In a robot's gripper this slider carries the left finger. A lead screw moves it. Datum: centre of its ball block's underside, with x along the rail, outward negative, y toward the plate, z up.

- Ball block: above, 29 mm along x, 20 mm wide, M3 threads at x ±5, y ±7.5. At full closing it meets its twin at x 14.5.
- Lead nut: nose M7 x 0.5, 12 mm long, on the axis y 1.5, z −8.9. It enters from the inner side, and its head is 4 mm thick.
- Finger: seats on a face at x −29.5, centred at y 16, z −15. It has an M3 screw there and 2 mm pins at y 12 and 20.
- Frame: a cheek must stop the slider 8 mm outward of the datum. Whatever goes on to the finger passes under the cheek's edge at z −12.2 and above the housing's floor at z −18, then out through an opening in the housing's side from y 2.5 to 22.5.

The finger's pad presses with 20 N, 96.5 mm in front of the finger's screw and 30 mm below. Ethanol may get in. 200 a year.

The slider is one piece of C360 brass, milled from both sides and tapped in a jig. Brass cuts the fine M7 x 0.5 thread cleanly and needs no coating against ethanol.

A body 17 x 20 x 13.5 mm hangs under the ball block on four M3 screws. It ends 8 mm outward, where the cheek stops it, and 9 mm inward, so the nut's head stays 1.5 mm short of the twin's side.

A foot 5 mm high runs out to the finger, 0.3 mm under the cheek and 0.5 mm above the floor. It also thickens the metal below the nut's thread.

At the finger's face the foot is 12 mm wide. The 20 N load gives 1,930 N mm across that width and 600 N mm across the 5 mm height, together about 30 MPa beside the holes. One M3 thread holds the finger, and two pin holes 8 mm apart keep it from turning.

The model, in OpenSCAD:

```openscad
// Left slider. The brief's datum, the centre of the ball block's underside,
// lies at [0, 62.5, -19] here; the axes point the same way.

$fn = 96;

GUIDE_Y = 62.5;
GUIDE_W = 20;
SCREW_Y = 64;
SCREW_Z = -27.9;
NUT_D = 7;
SLIDER_Z = -19;
SLIDER_H = 13.5;
SLIDER_HALF = 8;
SLIDER_BACK = 9;
SLIDER_REACH = 29.5;
// the face on which a finger is pinned and screwed
ROOT_Y = 78.5;
ROOT_Z = -34;
ROOT_W = 12;
ROOT_H = 5;
FINGER_T = 6;

SCREW_D = 3;
SCREW_PITCH = 0.5;
SCREW_CLEARANCE = 3.4;
HEAD_CLEARANCE = 6;
HEAD_RECESS = 9;
FINGER_SCREW_L = 12;
DOWEL_D = 2;
DOWEL_L = 10;
DOWEL_R = 4;

side = -1;
eps = 0.01;

half = SLIDER_BACK;
rear = ROOT_Y - ROOT_W / 2;
front = ROOT_Y + ROOT_W / 2;
corners = [
    [-side * half, GUIDE_Y - 4],
    [side * SLIDER_HALF, GUIDE_Y - 4],
    [side * SLIDER_HALF, SCREW_Y + 1.5],
    [side * (half + 0.5), rear, 3.2],
    [side * SLIDER_REACH, rear],
    [side * SLIDER_REACH, front],
    [side * half, front],
    [-side * half, ROOT_Y, 3]
];

function xy(c) = [c[0], c[1]];

// Points of an arc of radius r that rounds corner p between its neighbours a and b.
function rounded(a, p, b, r, steps = 24) =
    let (
        u = (a - p) / norm(a - p),
        v = (b - p) / norm(b - p),
        bend = acos(u * v) / 2,
        centre = p + (u + v) / norm(u + v) * r / sin(bend),
        first = p + u * r / tan(bend) - centre,
        start = atan2(first[1], first[0]),
        sweep = sign(cross(p - a, b - p)) * (180 - 2 * bend)
    )
    [for (k = [0 : steps])
        centre + r * [cos(start + sweep * k / steps), sin(start + sweep * k / steps)]];

// A face through corners [x, y], or [x, y, radius] where they are rounded.
module outline(corners) {
    n = len(corners);
    polygon([
        for (i = [0 : n - 1])
            let (c = corners[i])
            each len(c) == 3
                ? rounded(xy(corners[(i + n - 1) % n]), xy(c), xy(corners[(i + 1) % n]), c[2])
                : [c]
    ]);
}

module disc(d, z0, z1) {
    translate([0, 0, z0]) cylinder(d = d, h = z1 - z0);
}

module slider_screws() {
    for (x = [-5, 5], y = [-7.5, 7.5])
        translate([x, GUIDE_Y + y, SLIDER_Z - SLIDER_H]) {
            disc(SCREW_CLEARANCE, -eps, SLIDER_H + eps);
            disc(HEAD_CLEARANCE, -HEAD_RECESS, 0);
        }
}

module finger_screw() {
    depth = FINGER_SCREW_L - FINGER_T + 2 * SCREW_PITCH;
    disc(SCREW_D, -depth, eps);
    disc(SCREW_D - SCREW_PITCH, -depth - 3 * SCREW_PITCH, eps);
}

module finger_dowels() {
    for (y = [-DOWEL_R, DOWEL_R])
        translate([0, y, 0]) disc(DOWEL_D, -DOWEL_L / 2 - 1, eps);
}

difference() {
    union() {
        translate([min(-side * half, side * SLIDER_HALF), GUIDE_Y - GUIDE_W / 2, SLIDER_Z - SLIDER_H])
            cube([half + SLIDER_HALF, GUIDE_W, SLIDER_H]);
        translate([0, 0, ROOT_Z - ROOT_H / 2])
            linear_extrude(ROOT_H) outline(corners);
    }
    translate([0, SCREW_Y, SCREW_Z]) rotate([0, 90, 0])
        disc(NUT_D, -half - eps, half + eps);
    slider_screws();
    translate([side * SLIDER_REACH, ROOT_Y, ROOT_Z]) rotate([0, side * 90, 0]) {
        finger_screw();
        finger_dowels();
    }
}
```
